- Joins a breaker's insulating drive rod to the copper stem above it, and clamps a flexible copper link to that stem.
- Datum: the upper face of the drive rod's steel socket, which is Ø22 with an M12 thread 24 mm deep.
- Going up: the link's fixed lower leg, from 6 to 14 mm, with a Ø30 eye; a conical washer from 41 to 44 mm; the link's upper leg, 8 mm; a clamp's floor, 5 mm; then the stem's end at 57 mm, with an M12 thread 25 mm deep.
- It is tightened into the stem first, at 35 N m, by a socket spanner that comes up through the eye. The drive rod is screwed on afterwards.
- Load in service: 2,000 N of push; it moves down 13 mm at each opening, 10,000 times.
- Dry air. 1,800 a year.

A spanner can reach this joint only from below, through a Ø30 eye. So the stud's middle is a hexagon, 18 mm across flats and 41 mm long, that fills the distance between socket and washer. Its corners measure 20.8 mm, which leaves 4.6 mm all round for the spanner, and later for the stroke.

The upper M12 end is 38 mm long. It passes washer, link and clamp and enters the stem by 22 mm, nearly twice its diameter, because copper threads are soft. At 35 N m it pulls with about 35 / (0.2 × 0.012) = 14.6 kN, or 173 MPa on 84 mm², which C45 steel carries.

The lower end is 20 mm long and stops 4 mm short of the socket's thread end. A relief of Ø9.4 beside the hexagon lets its face seat squarely on the socket, so the 2,000 N passes face to face.

It is sawn from bright hexagon bar, turned and threaded at both ends, and zinc-plated.

The part in FreeCAD (millimetres):

```python
"""Rod stud. Draws the flexible link and the clamp against the stem's end through a conical washer, at 35 N m; the drive rod is then screwed on its tail."""

import math

import FreeCAD as App
import Part
from FreeCAD import Vector

HEXAGON = {5: (8, 3.5, 4.7), 6: (10, 4, 5.2), 8: (13, 5.3, 6.8), 10: (16, 6.4, 8.4), 12: (18, 7.5, 10.8)}  # flats, head, nut
SPRING_WASHER = {5: (5.3, 11, 1.2), 8: (8.4, 18, 2), 10: (10.5, 23, 2.5), 12: (13, 29, 3)}  # DIN 6796, pressed flat
COARSE = {3: 0.5, 4: 0.7, 5: 0.8, 6: 1, 8: 1.25, 10: 1.5, 12: 1.75}
STEM_BOTTOM = 569
STEM_THREAD = 25
LINK_T = 8
LINK_TOP = 564
ROD_BOTTOM = 262
ROD_TOP = 502
ROD_SOCKET_Z = 252
ROD_SOCKET_THREAD = 24
ROD_STUD_TIP = STEM_BOTTOM + STEM_THREAD - 3


def turned(profile):
    """Revolves (radius, height) points about the Z axis."""
    points = [Vector(r, 0, z) for r, z in profile]
    face = Part.Face(Part.makePolygon(points + points[:1]))
    return face.revolve(Vector(0, 0, 0), Vector(0, 0, 1), 360)


def hexagon(flats, start, end):
    """A hexagon with its corners chamfered at both faces."""
    corner, drop = flats * 0.6, min(flats * 0.06, (end - start) * 0.45)
    radius = flats / 2 / math.cos(math.radians(30))
    points = [Vector(radius * math.cos(math.radians(a)), radius * math.sin(math.radians(a)), start) for a in range(0, 360, 60)]
    head = Part.Face(Part.makePolygon(points + points[:1])).extrude(Vector(0, 0, end - start))
    return head.common(turned([(0, start), (flats * 0.48, start), (corner, start + drop), (corner, end - drop), (flats * 0.48, end), (0, end)]))


def shaft(diameter, start, end, edge=0.5):
    radius = diameter / 2
    return turned([(0, start), (radius - edge, start), (radius, start + edge), (radius, end - edge), (radius - edge, end), (0, end)])


def neck(diameter, start, end):
    """The ring to cut away to turn a shaft down between two heights."""
    return turned([(diameter / 2, start), (40, start), (40, end), (diameter / 2, end)])


STUD_SEAT, STUD_SHOULDER = ROD_TOP + ROD_BOTTOM - ROD_SOCKET_Z, LINK_TOP - LINK_T - SPRING_WASHER[12][2]
STUD_TAIL, STUD_RELIEF = ROD_SOCKET_THREAD - 4, 3

shoulder = STUD_SHOULDER - STUD_SEAT
piece = hexagon(HEXAGON[12][0], 0, shoulder)
piece = piece.fuse(shaft(12, -STUD_TAIL, ROD_STUD_TIP - STUD_SEAT, COARSE[12]))
piece = piece.cut(neck(9.4, -STUD_RELIEF, 0))

result = piece.removeSplitter()
Part.show(result)
```
